This is the back third of a ring that closes round a padded shank, 150 mm across, and carries the rear leg of an ankle exerciser. Measured from the ring's axis and mid-height, a ball joint's 16 mm shank, with 13 mm flats 3 mm long, seats at radius 95 straight behind and is held by an M8 button-head bolt from inside. Its ball centre is at radius 131, and the leg pushes or pulls there with up to 610 N, nearly upright. The two side arcs hinge on 8 x 18 mm dowels at radius 84.5, 60° to each side of the rear; their tongues are 10 mm thick and their shoulders start 10.7 mm from the dowel. A cable box fixes to a flat face at radius 97 with two M3 screws, 16 and 24 mm to the wearer's left and 3 mm up. Twenty are needed a year.

The leg's force acts 36 mm outside its seat, so the seat carries 610 × 0.036 = 22 N m. Over half the 16 mm shank that needs 2.7 kN of bolt pull, which an M8 gives easily. A slot 13.1 mm wide and 2 mm deep takes the flats and keeps the joint upright. The bolt head sinks into the bore, clear of the padding.

I mill the arc 19 mm high from 7075-T6 plate. Each hinge has two lugs 4.35 mm thick round a 10.3 mm slot. Their stress is estimated at 310 MPa, to be tested, against a yield of about 480. The holes are 7.98 mm, so the dowels press into both lugs and cannot work out. The knuckles' 9.5 mm radius clears the side arcs' shoulders. A 58 mm wide pad at the back gives both the joint and the box a flat face.

CAD program (CadQuery, mm):

```python
"""Rear arc."""

import math
import cadquery as cq

RING_BORE_R, RING_R, RING_H = 75, 86, 19
BOSS_R = 97
SEAT_R, SEAT_PLAY = 95, 0.1  # a slot in the pad takes the flats of the ball socket and keeps it upright
SHANK_HOLE, SHANK_HEAD_D, SHANK_HEAD_R = 8.4, 14.5, 79.8  # the socket's bolt, sunk in the bore
HINGE_ANGLE, KNUCKLE_R, KNUCKLE_BLEND = 30, 9.5, 6
HINGE_R = RING_BORE_R + KNUCKLE_R
TONGUE_H = 10
HINGE_PLAY = 0.15
HINGE_PIN_D = 8
SLOT_L = KNUCKLE_R + 0.5
HINGE_SEAT = HINGE_PIN_D - 0.02
PAD_W, PAD_BLEND = 58, 6
TAB_SCREWS = [(16, 3), (24, 3)]
TAB_THREAD = 8.5
SHANK_FLATS = 13


def polar(r, degrees, about=(0, 0)):
    return about[0] + r * math.cos(math.radians(degrees)), about[1] + r * math.sin(math.radians(degrees))


HINGES = [polar(HINGE_R, HINGE_ANGLE), polar(HINGE_R, 180 - HINGE_ANGLE)]


def socket_seat():
    """The slot for a ball socket's flats, and the counterbored hole for its bolt."""
    hole = cq.Workplane("XZ").circle(SHANK_HOLE / 2).extrude(-BOSS_R)
    head = cq.Workplane("XZ").circle(SHANK_HEAD_D / 2).extrude(-SHANK_HEAD_R)
    flats = (
        cq.Workplane("XZ", origin=(0, SEAT_R, 0))
        .rect(SHANK_FLATS + SEAT_PLAY, 2 * RING_H)
        .extrude(-BOSS_R)
    )
    return hole.union(head).union(flats)


def rear_arc_body():
    # where the ring's outside meets the knuckle and the pad
    knuckle_end = HINGE_ANGLE + math.degrees(
        math.acos((RING_R**2 + HINGE_R**2 - KNUCKLE_R**2) / (2 * RING_R * HINGE_R))
    )
    pad_end = math.degrees(math.acos(PAD_W / 2 / RING_R))
    middle = (knuckle_end + pad_end) / 2
    return (
        cq.Workplane("XY", origin=(0, 0, -RING_H / 2))
        .moveTo(*polar(RING_BORE_R, 180 - HINGE_ANGLE))
        .threePointArc((0, RING_BORE_R), polar(RING_BORE_R, HINGE_ANGLE))
        .threePointArc(polar(KNUCKLE_R, HINGE_ANGLE - 90, HINGES[0]), polar(RING_R, knuckle_end))
        .threePointArc(polar(RING_R, middle), polar(RING_R, pad_end))
        .lineTo(PAD_W / 2, BOSS_R)
        .lineTo(-PAD_W / 2, BOSS_R)
        .lineTo(*polar(RING_R, 180 - pad_end))
        .threePointArc(polar(RING_R, 180 - middle), polar(RING_R, 180 - knuckle_end))
        .threePointArc(
            polar(KNUCKLE_R, 270 - HINGE_ANGLE, HINGES[1]), polar(RING_BORE_R, 180 - HINGE_ANGLE)
        )
        .close()
        .extrude(RING_H)
        .edges("|Z").edges(">>Y[-2]").fillet(PAD_BLEND)
        .edges("|Z").edges(">>Y").fillet(3)
        .edges("|Z").edges(">>Y[1]").fillet(KNUCKLE_BLEND)
    )


slot = (
    cq.Workplane("XY")
    .box(40, 30, TONGUE_H + 2 * HINGE_PLAY)
    .translate((HINGE_R, SLOT_L - 15, 0))  # y along the ring, toward the rear arc
    .rotate((0, 0, 0), (0, 0, 1), HINGE_ANGLE)
)
pins = (
    cq.Workplane("XY", origin=(0, 0, -RING_H / 2))
    .pushPoints(HINGES)
    .circle(HINGE_SEAT / 2)
    .extrude(RING_H)
)
tab_screws = (
    cq.Workplane("XZ", origin=(0, BOSS_R, 0))
    .pushPoints(TAB_SCREWS)
    .circle(1.5)
    .extrude(TAB_THREAD)
)

result = (
    rear_arc_body()
    .cut(slot)
    .cut(slot.mirror("YZ"))
    .cut(pins)
    .cut(socket_seat())
    .cut(tab_screws)
)
```
